From across a café, guests should see at once that the robot is a chef, and this hat does that. It sits on a flat head roof, 198 mm wide, that runs from 89 mm ahead of the neck axis to 141 mm behind it. Three M4 screws come up through the roof at (0, 35), (−30, −17.5) and (30, −17.5) mm from that axis, y pointing back. Round each screw the roof's top has a recess 10 mm wide and 0.8 mm deep. The head turns 45° each way at 60°/s, so weight should be low. There is 234 mm of height above the roof and 500 mm of width in all. The hat is wiped clean and sometimes knocked; 30 are made a year.

A chef's hat is recognised by its puffs, so five of them stand round the axis, with rounded valleys between and a dimple above and below each. It is 125 mm high and reaches 181 mm from the axis about halfway up, but only about 112 mm at the base.

A hollow body that swells like this cannot be drawn off a one-piece forming plug, and two glued halves would leave a seam to catch dirt. Rotational moulding makes it in one closed piece, in a mould parted at the widest line, and that mould is affordable for 30 a year.

HDPE suits the process and gives under a knock instead of cracking. The wall is 2.5 mm, which keeps the turning weight low. Such a wall cannot hold a thread, so three 6 mm holes in the flat base take M4 rivet nuts for the screws from below. Their flanges, 9 mm wide and 0.8 mm thick, lie in the roof's recesses, so the base sits flat.

CAD program (CadQuery, mm):

```python
"""Hat. The origin lies on the neck axis, 666 below the head's roof."""

import math
import cadquery as cq

HEAD_TOP = 666
HAT_Z, HAT_TOP, HAT_WIDEST, HAT_R, HAT_FLAT, HAT_WALL = HEAD_TOP, 791, 733, 181, 98, 2.5
HAT_LOBES, HAT_LOBE_AT, HAT_TURN, HAT_VALLEY = 5, 66, -12, 16
PLEAT_AT, PLEATS = 140, [(779, 25, 30), (681, -35, 55)]  # a dimple above each puff and a wider one below: z, slope, radius
HAT_SCREWS = [(0, 35), (-30, -17.5), (30, -17.5)]


def polar(r, degrees):
    return r * math.cos(math.radians(degrees)), r * math.sin(math.radians(degrees))


def hat_section(reach, z):
    """The hat's puffs seen from above."""
    centre = HAT_LOBE_AT * (reach / HAT_R) ** 0.1
    puff, half = reach - centre, 180 / HAT_LOBES
    along, side = polar(centre, half)
    valley = along + math.sqrt((puff + HAT_VALLEY) ** 2 - side ** 2)
    middle = cq.Vector(centre, 0)
    touch = middle + (cq.Vector(*polar(valley, half)) - middle).normalized() * puff
    r, lean = touch.Length, math.degrees(math.atan2(touch.y, touch.x))
    section = cq.Workplane("XY", origin=(0, 0, z)).moveTo(*polar(r, HAT_TURN - 90 - lean))
    for k in range(HAT_LOBES):
        turn = HAT_TURN - 90 + 2 * half * k
        section = (
            section
            .threePointArc(polar(reach, turn), polar(r, turn + lean))
            .threePointArc(polar(valley - HAT_VALLEY, turn + half), polar(r, turn + 2 * half - lean))
        )
    return section.close().val()


def hat_body(inset=0):
    sections = []
    for angle in range(-80, 81, 10):
        high = (HAT_TOP - HAT_WIDEST if angle > 0 else HAT_WIDEST - HAT_Z) - inset
        out, up = polar(1, angle)
        sections.append(hat_section(HAT_FLAT + (HAT_R - HAT_FLAT - inset) * out, HAT_WIDEST + high * up / polar(1, 80)[1]))
    body = cq.Workplane(obj=cq.Solid.makeLoft(sections))
    for z, slope, radius in PLEATS:
        pleat = (
            cq.Workplane("YZ", origin=(-45, 0, math.copysign(radius, slope)))
            .circle(radius + inset)
            .extrude(90)
            .rotate((0, 0, 0), (0, 1, 0), slope)
            .translate((PLEAT_AT, 0, z))
        )
        for k in range(HAT_LOBES):
            body = body.cut(pleat.rotate((0, 0, 0), (0, 0, 1), HAT_TURN - 90 + 360 * k / HAT_LOBES))
    return body


# for M4 rivet nuts
screw_holes = cq.Workplane("XY", origin=(0, 0, HAT_Z - 1)).pushPoints(HAT_SCREWS).circle(3).extrude(HAT_WALL + 2)

result = hat_body().cut(hat_body(HAT_WALL)).cut(screw_holes)
```
